Knob for the selector switches and dials of a tube tester. The user sets ten of them in turn from a table, and must read each setting at a glance.

Heights are from the panel's face:
- Shaft: 6.35 mm, ending at 16 mm, with a flat 2.4 mm from its axis on the side away from the pointer. The flat starts at 7 mm.
- Bushing to 5 mm height, with a nut 12.7 mm across flats and 2.4 mm high. The knob hides both and doesn't rub on the panel.
- Scale marks start 17.5 mm from the axis. The nearest shafts are 42 mm away.
- The knob comes off with a hex key, and insulates the hand from the shaft.
- 30,000 a year.

Ten settings in a row are read faster from the knob's own shape than from a dot on a round one. The grip is therefore a blade, 9.6 mm wide, that narrows to a point 17 mm from the axis, half a millimetre short of the marks.

The knob is compression-moulded in black phenolic, which insulates, and the number pays for the mould. The sides have draft and nothing is undercut. A round skirt, 21 mm across, hides the nut. The recess in it is 16 mm wide and clears the bushing's end by 0.7 mm, with the knob 1.5 mm off the panel.

An M4 set screw enters from behind the pointer and bears on the shaft's flat, which lines up the pointer. A 10 mm screw would end only about 0.35 mm below the surface, where a fingertip could still touch it, and the hand wouldn't be fully insulated from the shaft. This one is therefore 8 mm long: it ends 2.35 mm deep in its 4 mm hole, out of a fingertip's reach, and still has 7 mm of thread in the phenolic. Its thread is drilled and tapped in the phenolic itself. That saves an insert, but the thread can strip if the screw is overtightened.

The part in CadQuery (millimetres):

```python
"""Pointer knob. z = 0 is its underside, 1.5 mm above the panel's face."""

import cadquery as cq

SHAFT_D = 6.35
BUSHING_H = 5
SHAFT_H = 16
KNOB_Z = 1.5
KNOB_H = 18.5
SET_SCREW_Z = 9.5
POINTER_R = 17


def knob_hollow():
    """A recess over the bushing's nut, and the shaft's bore."""
    recess = cq.Workplane(obj=cq.Solid.makeCone(8, 7.8, BUSHING_H - KNOB_Z + 0.7))
    bore = cq.Solid.makeCone(SHAFT_D / 2 + 0.2, SHAFT_D / 2 + 0.08, SHAFT_H - KNOB_Z)
    return recess.union(cq.Workplane(obj=bore))


def set_screw_hole():
    """For an M4 x 8 screw, which ends out of a fingertip's reach."""
    return cq.Workplane("XZ").center(0, SET_SCREW_Z).circle(4 / 2).extrude(20)


def pointer_form():
    """A round skirt under a blade that points to +y."""
    skirt = (
        cq.Workplane(obj=cq.Solid.makeCone(10.5, 9.5, 9))
        .faces(">Z")
        .edges()
        .fillet(3)
    )
    blade = (
        cq.Workplane("XY")
        .polyline([(-4.8, -13), (4.8, -13), (4.8, 4), (1.5, POINTER_R - 1.5), (0, POINTER_R), (-1.5, POINTER_R - 1.5), (-4.8, 4)])
        .close()
        .extrude(KNOB_H, taper=1.5)
    )
    side = (
        cq.Workplane("YZ")
        .moveTo(-20, -KNOB_H)
        .lineTo(POINTER_R + 0.2, -KNOB_H)
        .lineTo(POINTER_R + 0.2, KNOB_H - 14)
        .tangentArcPoint((-14, 14))
        .lineTo(-20, KNOB_H)
        .close()
        .extrude(15, both=True)
    )
    return skirt.union(blade).intersect(side)


result = pointer_form().cut(knob_hollow()).cut(set_screw_hole())
```
